The upper half of a delivery robot stands on this floor, which also carries its electronics.

Datum: robot's axis; x, y in mm.

- Below: four 20 mm posts at (±178, ±100), with M8 bolts from above. A moulded cover hangs from M4 screws at (±120, ±150).
- Above: four 20 x 20 uprights at (±185, ±135), with M6 screws from below. Each brings up to 240 N.
- M4 fixings: computer at x = -19 and 139, y = ±40; camera foot (±12, 128); sensor feet (±84, 141.6) and (±107.7, 138.7); cable clips (±110, 98.5).
- M3 fixings: circuit board at x = -153 and -67, y = -18 and 38.
- Cables pass at (±178, 72) through grommets for 30 mm holes.
- Room: a square 438 across the middles of its crowned sides, corners R109.
- 2,000 a year.

Everything here bolts to one level surface, so a flat plate is enough. It is laser-cut from 4 mm 5052-H32 aluminium, which needs no paint indoors, and is then drilled and tapped in a jig.

The uprights stand 36 mm from the posts, and the plate bends between them. 240 N x 36 mm = 8,640 N mm on a strip about 60 mm wide, 160 mm³, gives 54 MPa, well under the alloy's yield of nearly 200.

Posts get 9 mm clearance holes and uprights 6.6 mm. The electronics' holes are tapped straight into the plate. An M4 thread has one diameter of grip, enough for light units, and nobody has to hold a nut underneath. The outline follows the crowned square at 434 mm, which leaves 2 mm all round.

The model, in FreeCAD:

```python
"""Tower floor."""

import math
import FreeCAD as App
import Part
from FreeCAD import Vector

CLEAR = {3: 3.4, 4: 4.5, 5: 5.5, 6: 6.6, 8: 9}  # ISO 273, medium
CROWN = 640  # a side's centre lies this far beyond the robot's axis
CORNER = 103  # a corner's centre, in x and y
RIDGE = 0.7  # degrees at which the left and right sides slope away from their middles
POST_X = 178
POST_Y = 100
POSTS = [(x, y) for x in (-POST_X, POST_X) for y in (-POST_Y, POST_Y)]
DUCT_Y = 72  # the cables pass beside the posts
DUCTS = [(-POST_X, DUCT_Y), (POST_X, DUCT_Y)]
CEILING_SCREWS = [(x, y) for x in (-120, 120) for y in (-150, 150)]
GROMMET_HOLE = 30
GRIP_REACH = 8
PLATE_T = 4
FLOOR_Z = 305
FLOOR_HALF = 217
FLOOR_TOP = FLOOR_Z + PLATE_T
UPRIGHT_X = 185
UPRIGHT_Y = 135
UPRIGHTS = [(x, y) for y in (-UPRIGHT_Y, UPRIGHT_Y) for x in (-UPRIGHT_X, UPRIGHT_X)]
COMPUTER_AT = (60, 0)
COMPUTER_SCREWS = [(COMPUTER_AT[0] + x, y) for x in (-79, 79) for y in (-40, 40)]
FLOOR_CAMERA = (FLOOR_TOP, 150, 80, 30)  # sees the floor from 170 ahead of the bumper
BRACKET_HOLES = [(-12, -22), (12, -22)]  # from the heel
RANGER_SEAT = (FLOOR_TOP, 168, 66, 25)
RANGER_SPLAY = 7
RANGER_CLIPS = [(110, 108, -90), (-110, 108, -90)]
SENSOR_LEAD = 3
PCB_EDGE = 5
DOOR_PCB, DOOR_PCB_AT = (96, 66), (-110, 10)


def polar(radius, degrees):
    return radius * math.cos(math.radians(degrees)), radius * math.sin(math.radians(degrees))


def turned(point, centre, degrees):
    """The point, turned about a vertical axis through the centre."""
    return centre + App.Rotation(Vector(0, 0, 1), degrees).multVec(point - centre)


def plan_arcs(half_width):
    """The start of each arc of the plan, with that arc's angle and centre."""
    half = math.degrees(math.atan2(CORNER, CROWN + CORNER))
    reach = CORNER / (polar(1, half)[1] - polar(1, RIDGE)[1])
    x, y = (v - CORNER for v in polar(reach, half))
    arcs = (((0, -CROWN), 2 * half), ((-CORNER, CORNER), 90 - 2 * half), ((x, -y), half - RIDGE),
            ((x - polar(reach, RIDGE)[0], 0), 2 * RIDGE), ((x, y), half - RIDGE), ((-CORNER, -CORNER), 90 - 2 * half))
    point = turned(Vector(0, half_width, 0), Vector(0, -CROWN, 0), -half)
    for side in (1, -1):
        for (cx, cy), angle in arcs:
            centre = Vector(side * cx, side * cy, 0)
            yield point, angle, centre
            point = turned(point, centre, angle)


def plan(half):
    """The crowned square of that half width."""
    arcs = []
    for start, angle, centre in plan_arcs(half):
        arcs.append(Part.Arc(*(turned(start, centre, angle * share) for share in (0, 0.5, 1))).toShape())
    return Part.Face(Part.Wire(arcs))


def corners(size, at=(0, 0), edge=PCB_EDGE):
    return [(at[0] + u * (size[0] / 2 - edge), at[1] + v * (size[1] / 2 - edge)) for u in (-1, 1) for v in (-1, 1)]


def clip_screws(clips, bore):
    screws = []
    for x, y, side in clips:
        dx, dy = polar(bore / 2 + GRIP_REACH, side)
        screws.append((x + dx, y + dy))
    return screws


BRACKET_SCREWS = [(x, FLOOR_CAMERA[1] + y) for x, y in BRACKET_HOLES]
RANGER_SCREWS = []
for splay in (RANGER_SPLAY, -RANGER_SPLAY):
    for x, y in BRACKET_HOLES:
        screw = turned(Vector(x, RANGER_SEAT[1] + y, 0), Vector(0, -CROWN, 0), splay)
        RANGER_SCREWS.append((screw.x, screw.y))
FLOOR_TAPS = {4: CEILING_SCREWS + COMPUTER_SCREWS + BRACKET_SCREWS + RANGER_SCREWS + clip_screws(RANGER_CLIPS, SENSOR_LEAD), 3: corners(DOOR_PCB, DOOR_PCB_AT)}
half = FLOOR_HALF
thickness = PLATE_T
taps = FLOOR_TAPS
holes = {CLEAR[6]: UPRIGHTS, CLEAR[8]: POSTS, GROMMET_HOLE: DUCTS}

sheet = plan(half).extrude(Vector(0, 0, thickness))
drills = []
for d, points in (*taps.items(), *holes.items()):
    for x, y in points:
        drills.append(Part.makeCylinder(d / 2, thickness + 2, Vector(x, y, -1)))

result = sheet.cut(drills)
Part.show(result)
```
